- Job: holds a sprung wheel arm down in a floor robot's chassis and covers the wheel. 60,000 a year.
- Datum: the arm's pivot axis, which lies in the chassis's mounting plane. x is forward, y outward from the robot's middle.
- Screw posts (x, y): (−110.5, 113), (−110.5, 139), (9.4, 138.6), (26, 113).
- Pivot journals, half sunk in the chassis: 29.6 mm at y 106 to 108, 8 mm at y 131 to 133.
- Arm: y 111 to 127, radius 16 round the pivot and 24 round the axle at x −66. It swings down 20 degrees and must stop there.
- Wheel: 70 mm, y 130 to 150.
- Chassis's wheel well, on whose rim the case stands: x −103 to −25 at y 108 to 153, and on to x 18.5 at y 108 to 131.
- Spring: from the arm's lug, 31 above the pivot at y 112.6, to an anchor 52 behind it; 13 N. The lug is at y 111 to 114.2; with the wheel up, its rear corner lies 3 behind the pivot and 28 above it.
- Microswitch: two holes 8.3 apart, face at x −2.2, middle at y 123.8. The arm's finger meets it from the front. The finger is 3 thick, at y 111 to 125, reaches 31.5 from the pivot, and stands upright when the wheel has dropped.
- Headroom: 48 mm.
- Load: 110 N upward from the wheel.

The wheel pushes this case up, away from the chassis, so its screws and their ears carry the load. The rear pair takes about 70 N, mostly on its outer ear. Each ear is 2.4 mm thick, with two gussets about 11 mm high.

The case is an ABS moulding with 2.2 mm walls. Its flat roof lies 24 mm above the mounting plane, where the arm's rounded end meets it above the axle. That is the upper stop. Over the wheel the roof becomes an arch with about 2 mm of clearance.

The lug passes through a slot whose rear end, 12.4 mm behind the pivot, stops the arm at 20 degrees. Half-round seats with 0.15 to 0.2 mm of play close the pivot bearings. The switch is screwed to two bosses in the roof, beside the finger's slot.

A hook on the roof anchors the spring. A slot under its lip lets the mould form it without a slide.

The part in FreeCAD (millimetres):

```python
"""Right wheel case, drawn in its place in the robot: the origin is on the floor under the robot's middle, x points forward and z up.
The pivot axis is at x = 48, z = 35, and outward is -y."""

import math
import FreeCAD as App
import Part
from FreeCAD import Vector

WALL = 2.4
DRAFT = 0.6
CLEAR = 3.3
SMALL_PILOT = 1.7
SMALL_BOSS = 4.8
R = 170
TOP = 88
WHEEL_X = -18
WHEEL_R = 35
STAGES = [(0.6, 12, 48), (0.7, 14, 50), (0.8, 13, 51)]  # module, pinion, wheel: 56 to 1
SHAFTS = [-sum(m * (a + b) / 2 for m, a, b in STAGES[:k]) for k in range(4)]
ARM = -SHAFTS[3]
PIVOT_X = WHEEL_X + ARM
CASE_Y = 111
CASE_DEPTH = 14
TAIL_R = 24
DROP = 20
SLEEVE_D = 29.6
STUB_D = 8
WELL_X, WELL_Y, WELL_STEP = (-55, 23, 66.5), (108, 131, 153), 128.8
WELL_SCREWS, WELL_EARS = [(-62.5, 113), (-62.5, 139), (57.4, 138.6), (74, 113)], (0, 0, -90, 180)  # and the way from each to its wall
ROOF_Z, ROOF_T = WHEEL_R + TAIL_R, 2.2
SPRING_Y = CASE_Y + 1.6
SPRING_Z = 66
ANCHOR_X = -4
DROP_X = PIVOT_X - 2.2
DROP_Y = 123.8
DROP_PITCH = 8.3
DROP_HOLE = 4.5
DROP_SCREWS = [(DROP_X - DROP_HOLE, DROP_Y + s * DROP_PITCH / 2) for s in (1, -1)]


def lean(height, angle=DRAFT):
    return height * math.tan(math.radians(angle))


def rounded(points, z, r, sharp=None):
    """A closed wire at height z through square corners, rounded by r except for the sharp one."""
    points = [Vector(x, y, z) for x, y in points]
    corners = []
    for k, p in enumerate(points):
        if not r or k == sharp:
            corners.append((p, None, p))
            continue
        start = p + (points[k - 1] - p).normalize() * r
        end = p + (points[(k + 1) % len(points)] - p).normalize() * r
        centre = start + end - p
        corners.append((start, centre + (p - centre).normalize() * r, end))
    edges = []
    for k, (start, middle, end) in enumerate(corners):
        edges.append(Part.LineSegment(corners[k - 1][2], start).toShape())
        if middle is not None:
            edges.append(Part.Arc(start, middle, end).toShape())
    return Part.Wire(edges)


def rect(x0, x1, y0, y1, z, r=0):
    return rounded([(x0, y0), (x1, y0), (x1, y1), (x0, y1)], z, r)


def block(x0, x1, y0, y1, z0, z1, r=0):
    """A block that narrows from z0 up to z1 by the draft angle."""
    d = lean(z1 - z0)
    top = rect(x0 + d, x1 - d, y0 + d, y1 - d, z1, r - d if r else 0)
    return Part.makeLoft([rect(x0, x1, y0, y1, z0, r), top], True, True)


def box(x0, x1, y0, y1, z0, z1):
    return Part.makeBox(x1 - x0, y1 - y0, z1 - z0, Vector(x0, y0, z0))


def post(at, d, z0, z1):
    """Diameter d at z0, narrowing down to z1."""
    return Part.makeCone(d / 2 - lean(z0 - z1), d / 2, z0 - z1, Vector(*at, z1))


def pin(at, d, z0, z1):
    return Part.makeCylinder(d / 2, z1 - z0, Vector(*at, z0))


def across(points, y0, y1):
    """A side view (x, z) extruded from y0 to y1."""
    outline = Part.makePolygon([Vector(x, y0, z) for x, z in points + points[:1]])
    return Part.Face(outline).extrude(Vector(0, y1 - y0, 0))


def disc_across(r, centre, y0, y1):
    x, z = centre
    return Part.makeCylinder(r, y1 - y0, Vector(x, y0, z), Vector(0, 1, 0))


def well_outline(more, z):
    (x0, x1, x2), (y0, y1, y2) = WELL_X, WELL_Y
    points = [(x0 - more, y0 - more), (x2 + more, y0 - more), (x2 + more, y1 + more), (x1 + more, y1 + more), (x1 + more, y2 + more), (x0 - more, y2 + more)]
    return rounded(points, z, 2.5 + more, sharp=3)


def make_left_wheel_case():
    (x0, x1, _), (y0, y1, y2) = WELL_X, WELL_Y
    roof = ROOF_Z + ROOF_T

    def hood(more):
        arch = disc_across((x1 - x0) / 2 + more + 0.2, ((x0 + x1) / 2, WHEEL_R - 1), y0, y2 + 5)
        arch = arch.common(block(x0 - 5, x1 + 5, WELL_STEP - more, y2 + 9, WHEEL_R, TOP))
        well = Part.makeLoft([well_outline(more + 0.1, WHEEL_R), well_outline(more + 0.1 - lean(TOP - WHEEL_R), TOP)], True, True)
        low = block(x0 - 9, R, y0 - 9, y1 + more + 1, WHEEL_R, ROOF_Z + more)
        return well.common(arch.fuse(low).removeSplitter()).removeSplitter()

    stop = PIVOT_X - 3 * math.cos(math.radians(DROP)) - (SPRING_Z - WHEEL_R - 3) * math.sin(math.radians(DROP))
    hook = [(ANCHOR_X - 1.3, roof - 1), (ANCHOR_X + 3.4, roof - 1), (ANCHOR_X + 1.2, SPRING_Z + 3), (ANCHOR_X - 2.8, SPRING_Z + 3), (ANCHOR_X - 2.8, SPRING_Z + 2), (ANCHOR_X - 1.3, SPRING_Z + 1)]

    # each ear has two gussets, as a load on the robot's top hangs on them
    gusset = across([(-3.5, WHEEL_R + 1), (9, WHEEL_R + 1), (9, WHEEL_R + 15), (-3.5, WHEEL_R + WALL + 0.5)], 2, 6)
    gusset = gusset.common(block(-5, 10, 3, 4.7, WHEEL_R, ROOF_Z))
    ear = block(-4.6, 9, -5, 5, WHEEL_R, WHEEL_R + WALL, 1)
    ear = ear.multiFuse([gusset, gusset.mirror(Vector(0, 0, 0), Vector(0, 1, 0))])
    ears = [ear.rotated(Vector(0, 0, 0), Vector(0, 0, 1), way).translated(Vector(*at, 0)) for at, way in zip(WELL_SCREWS, WELL_EARS)]
    anchor = across(hook, SPRING_Y - 2, SPRING_Y + 2)
    anchor = anchor.common(block(ANCHOR_X - 5, ANCHOR_X + 9, SPRING_Y - 1.6, SPRING_Y + 1.6, roof - 1, TOP))

    case = hood(ROOF_T).multiFuse(ears + [anchor]).removeSplitter()
    case = case.cut(hood(0))
    case = case.multiFuse([post(at, SMALL_BOSS, ROOF_Z + 1, ROOF_Z - 3.6) for at in DROP_SCREWS]).removeSplitter()

    # upper halves of the pivot bearings, the slots of the finger and of the lug, whose end stops the drop, and holes
    cuts = [
        disc_across(SLEEVE_D / 2 + 0.2, (PIVOT_X, WHEEL_R), y0 - 4, y0 + 1),
        disc_across(STUB_D / 2 + 0.15, (PIVOT_X, WHEEL_R), y1 - 1, y1 + 2.6),
        box(stop, PIVOT_X + 4.5, CASE_Y - 0.7, CASE_Y + 3.9, ROOF_Z - 1, roof + 1),
        box(ANCHOR_X - 3.5, ANCHOR_X - 1.3, SPRING_Y - 2, SPRING_Y + 2, ROOF_Z - 1, roof),
        box(DROP_X, PIVOT_X + 12, CASE_Y - 0.7, CASE_Y + CASE_DEPTH + 0.7, ROOF_Z - 1, roof + 1),
    ]
    cuts += [pin(at, SMALL_PILOT, ROOF_Z - 2.6, roof) for at in DROP_SCREWS]
    cuts += [pin(at, CLEAR, WHEEL_R, WHEEL_R + 3) for at in WELL_SCREWS]
    for tool in cuts:
        case = case.cut(tool)
    return case.removeSplitter()


def make_right_wheel_case():
    return make_left_wheel_case().mirror(Vector(0, 0, 0), Vector(0, 1, 0))


result = make_right_wheel_case()
Part.show(result)
```
